- Covers the front end of a linear slide, where a screw's end and its bearing support stick out. It carries no load beyond knocks.
- Measured from the base's front face (x 0, forward negative), centre and underside.
- Base end: 135 wide, walls 48 high. M3 threads, 11.5 deep, at 62.5 out and 39 up, and at 59.5 out and 8 up, both sides.
- Inside: a floor tongue 92 wide to x -24, support feet to x -22, and an upright to x -4 that is 69 wide and 66 high.
- The top cover ends at x -5.3, is 110 wide and reaches height 74. Between its two ridges the top is flat, 65 wide at height 73.5.
- Each flank of the base has a label band, 0.5 deep, from height 12.5 to 23.5. Below height 5.5 the flank leans in, to 65.5 out at the underside. The cap carries on these lines and the cover's flat.
- Each flank has a T-slot at height 29.5, with a 3.5 mouth and 5.8 inside. Users slide M3 nuts into it with the cap in place.
- Indoors, dry; 1,200 a year.

Curved outside, hollow inside and full of bosses, this is a moulding. ABS is tough enough for knocks, and 1,200 a year can carry a mould. It is pulled along the slide, with 1.5 degrees of draft on the outside.

At 29 deep with a 2.5 wall it clears the tongue. The front is bowed at R500 and its edges are rounded at R10. Above height 60 the rim steps forward to x -5.5, to take the cover's end.

Four bosses, tied to the walls, bring M3 x 25 screws to the base. The heads sit in recesses at x -17.5, which leaves 7.5 of thread in the base.

Each nut entry is 10 long, with its back level with the T-slot's, so a nut slides straight in. Its upper and lower edges lean 3 degrees, as does the cap's lower edge, so the mould's halves close on sloping faces and don't scrape. A groove in the front outlines a field at the lower edge. It looks like a knock-out but is only a mark: at 0.5 deep it leaves 2 of the wall, too much to break out cleanly, and the base's tongue blocks the way behind it.

The part in FreeCAD (millimetres):

```python
"""Nose cap."""

import math

import FreeCAD as App
import Part
from FreeCAD import Vector

CLEARANCE = {3: 3.4, 4: 4.5, 5: 5.5, 6: 6.6}
BASE_HALF = 67.5
FOOT_Y = 65.5
FLANK_Z0 = 5.5
FLANK_Z1 = 44.5
BAND_Z0, BAND_Z1, BAND_DEPTH = 12.5, 23.5, 0.5
TSLOT_Z = 29.5
TSLOT_LIP = 1.5
TSLOT_W = 5.8
TSLOT_DEPTH = 3
UPPER_SCREW, LOWER_SCREW = (62.5, 39), (59.5, 8)
TOP_Z = 73.5
CAP_STEP_X = -5.5
FLAT_HALF = 32.5
RIDGE = (35, 74)
BOX_H = 152
CAP_L, CAP_BOW, CAP_R, CAP_DRAFT = 29, 500, 10, 1.5
CAP_CORNER_R = CAP_R + 1  # one radius on all corners of the section
CAP_WALL = 2.5
CAP_Z0, CAP_STEP_Z, CAP_SHOULDER = 2, 60, (52, 69.8)
SHUT_OFF = 3  # lean of the lower edge and of the nut entries' edges, along which the mould's halves shut
CAP_RECESS_D, CAP_SEAT_X = 7.5, -17.5
CAP_CUP_D, CAP_BOSS_D, CAP_RIB = 11.5, 7.6, 2
ENTRY_L = 10
ENTRY_MOUTH = TSLOT_W + 2 * ENTRY_L * math.tan(math.radians(SHUT_OFF))
ENTRY_WALL, ENTRY_CORE_L = 1.8, 19  # back and sill of the nut entries
KNOCKOUT_W, KNOCKOUT_Z, KNOCKOUT_R, KNOCKOUT_GROOVE = 40, 11.5, 5, 1
SIDES = (-1, 1)
END_HOLES = [(s * y, z) for y, z in (UPPER_SCREW, LOWER_SCREW) for s in SIDES]
REAR = Vector(1, 0, 0)
NOSE = Vector(-1, 0, 0)


def both_sides(half):
    """A symmetric outline from its +y half, which runs from the bottom to the top."""
    return [*half, *((-y, *rest) for y, *rest in reversed(half))]


def outline(corners, x, grow=0):
    """A convex wire across the slide at x, through corners (y, z) or (y, z, radius), offset outward by grow."""
    points = [Vector(x, c[0], c[1]) for c in corners]
    count = len(points)
    bends = []
    for i, corner in enumerate(corners):
        before = (points[i - 1] - points[i]).normalize()
        after = (points[(i + 1) % count] - points[i]).normalize()
        inward = (before + after).normalize()
        half = before.getAngle(after) / 2
        tip = points[i] - inward * (grow / math.sin(half))
        radius = corner[2] + grow if len(corner) > 2 else 0
        reach = radius / math.tan(half)
        bends.append((tip + before * reach, tip + inward * (radius / math.sin(half) - radius), tip + after * reach))
    edges = []
    for i, (start, middle, end) in enumerate(bends):
        if len(corners[i]) > 2:
            edges.append(Part.Arc(start, middle, end).toShape())
        edges.append(Part.LineSegment(end, bends[(i + 1) % count][0]).toShape())
    return Part.Wire(edges)


def panel(width, z0, z1, radius):
    """The corners of a rounded rectangle, centred in y."""
    return both_sides([(width / 2, z0, radius), (width / 2, z1, radius)])


def drafted(corners, x0, x1, draft=CAP_DRAFT, grow=0):
    """A prism along the slide that has these corners, offset by grow, at x0 and narrows toward x1."""
    shrink = abs(x1 - x0) * math.tan(math.radians(draft))
    return Part.makeLoft([outline(corners, x0, grow), outline(corners, x1, grow - shrink)], True, True)


def cap_form(inset=0):
    """The cap's drafted and rounded form, or that form inset. It runs past the cap's rim and lower edge."""
    over = 5
    corners = both_sides([(BASE_HALF, -2 * over), (BASE_HALF, FLANK_Z1, CAP_CORNER_R), (*CAP_SHOULDER, CAP_CORNER_R), (*RIDGE, CAP_CORNER_R)])
    form = drafted(corners, over, -CAP_L - over, grow=over * math.tan(math.radians(CAP_DRAFT)) - inset)
    bow = Part.makeCylinder(CAP_BOW - inset, 3 * TOP_Z, Vector(CAP_BOW - CAP_L, 0, -1.5 * TOP_Z))
    form = form.common(bow).Solids[0]
    front = min(form.Faces, key=lambda f: f.CenterOfMass.x)
    edges = sorted(front.Edges, key=lambda e: e.CenterOfMass.z)[1:]
    return form.makeFillet(CAP_R - inset, edges)


def side_prism(corners):
    """A prism across the whole slide, from corners (x, z)."""
    points = [Vector(x, -BOX_H, z) for x, z in corners]
    return Part.Face(Part.makePolygon(points + points[:1])).extrude(Vector(0, 2 * BOX_H, 0))


def behind_cap():
    """All that lies behind the cap's rim, which steps forward to take the cover's end."""
    return side_prism([(0, -CAP_L), (CAP_L, -CAP_L), (CAP_L, TOP_Z + CAP_L), (CAP_STEP_X, TOP_Z + CAP_L), (CAP_STEP_X, CAP_STEP_Z + 0.3), (0, CAP_STEP_Z)])


def cap_envelope():
    """What the cap's flanks and lower edge lie within."""
    front, top = -CAP_L - 1, TOP_Z + CAP_L
    flanks = drafted(both_sides([(FOOT_Y, 0), (FOOT_Y + (BASE_HALF - FOOT_Y) * top / FLANK_Z0, top)]), 0, front)
    return flanks.common(side_prism([(0, CAP_Z0), (0, top), (front, top), (front, CAP_Z0 - front * math.tan(math.radians(SHUT_OFF)))]))


def cap_skin():
    """The cap as a solid body, with the marks that run on from cover and base."""
    form = cap_form()
    # label band, and the groove round the knock-out, which is only a mark and doesn't break out
    knockout = panel(KNOCKOUT_W, -KNOCKOUT_R, KNOCKOUT_Z, KNOCKOUT_R)
    along = NOSE * (CAP_L + 2)
    groove = Part.Face(outline(knockout, 1)).extrude(along)
    groove = groove.cut(Part.Face(outline(knockout, 1, -KNOCKOUT_GROOVE)).extrude(along))
    band = Part.makeBox(CAP_L + 2, BOX_H, BAND_Z1 - BAND_Z0, Vector(-CAP_L - 1, -BOX_H / 2, BAND_Z0))
    marks = groove.fuse(band).cut(cap_form(BAND_DEPTH))

    sunk_top = Part.makeBox(CAP_L + 2, 2 * FLAT_HALF, CAP_L, Vector(-CAP_L - 1, -FLAT_HALF, CAP_STEP_Z))
    sunk_top = sunk_top.cut(form.translated(Vector(-0.15, 0, TOP_Z - RIDGE[1])))

    return form.cut(marks).cut(sunk_top).common(cap_envelope()).cut(behind_cap())


def cap_recess(y, z):
    """A screw's recess and hole, to both sides of the seat of its head."""
    slope, reach = math.tan(math.radians(CAP_DRAFT / 2)), CAP_L + CAP_SEAT_X + 1
    seat = Vector(CAP_SEAT_X, y, z)
    recess = Part.makeCone(CAP_RECESS_D / 2, CAP_RECESS_D / 2 + reach * slope, reach, seat, NOSE)
    hole = Part.makeCone(CLEARANCE[3] / 2 - CAP_SEAT_X * slope, CLEARANCE[3] / 2, -CAP_SEAT_X, seat, REAR)
    return recess.fuse(hole)


def nut_entry(side, length):
    """The pocket through which nuts slide into a T-slot; its back lies level with the slot's."""
    back, half = BASE_HALF - TSLOT_LIP - TSLOT_DEPTH, ENTRY_MOUTH / 2
    end = half - length * math.tan(math.radians(SHUT_OFF))
    y0, y1 = side * back, side * (back + ENTRY_L)
    entry = drafted([(y0, TSLOT_Z - half), (y1, TSLOT_Z - half), (y1, TSLOT_Z + half), (y0, TSLOT_Z + half)], 0, -length)
    return entry.common(side_prism([(0, TSLOT_Z - half), (0, TSLOT_Z + half), (-length, TSLOT_Z + end), (-length, TSLOT_Z - end)]))


def cap_room():
    """The hollow of the cap, less its four screw bosses, which are tied to the walls, and the troughs behind the nut entries."""
    def lug(y, z, d, x1, to_edge=False):
        """Round toward the middle of the cap, and joined to its side wall."""
        r = d / 2
        inner, outer = y - math.copysign(r, y), math.copysign(BASE_HALF + r, y)
        low = (inner, -CAP_WALL) if to_edge else (inner, z - r, 0.9 * r)
        return drafted([low, (outer, low[1]), (outer, z + r), (inner, z + r, 0.9 * r)], -CAP_L, x1, CAP_DRAFT / 2)

    room = cap_form(CAP_WALL)
    for y, z in END_HOLES:
        lower = z < BAND_Z0
        room = room.cut(lug(y, z, CAP_CUP_D, CAP_SEAT_X + CAP_WALL, lower))
        room = room.cut(lug(y, z, CAP_RIB + 0.5 if lower else CAP_BOSS_D, 0))
        if lower:
            r = CAP_BOSS_D / 2
            room = room.cut(Part.makeCone(r, r - CAP_L * math.tan(math.radians(CAP_DRAFT / 2)), CAP_L, Vector(-CAP_L, y, z), REAR))
    back, sill = BASE_HALF - TSLOT_LIP - TSLOT_DEPTH - ENTRY_WALL, TSLOT_Z - ENTRY_MOUTH / 2 - ENTRY_WALL
    for s in SIDES:
        corners = [(s * back, sill, ENTRY_WALL / 2), (s * (BASE_HALF + CAP_WALL), sill), (s * (BASE_HALF + CAP_WALL), UPPER_SCREW[1]), (s * back, UPPER_SCREW[1])]
        room = room.cut(drafted(corners, -CAP_L, 0, CAP_DRAFT / 3).cut(nut_entry(s, ENTRY_CORE_L)))
    return room.removeSplitter()


def make_nose_cap():
    cap = cap_skin().removeSplitter().cut(cap_room())
    for s in SIDES:
        cap = cap.cut(nut_entry(s, ENTRY_L))
    for y, z in END_HOLES:
        cap = cap.cut(cap_recess(y, z))
    return cap.removeSplitter()


result = make_nose_cap()
Part.show(result)
```
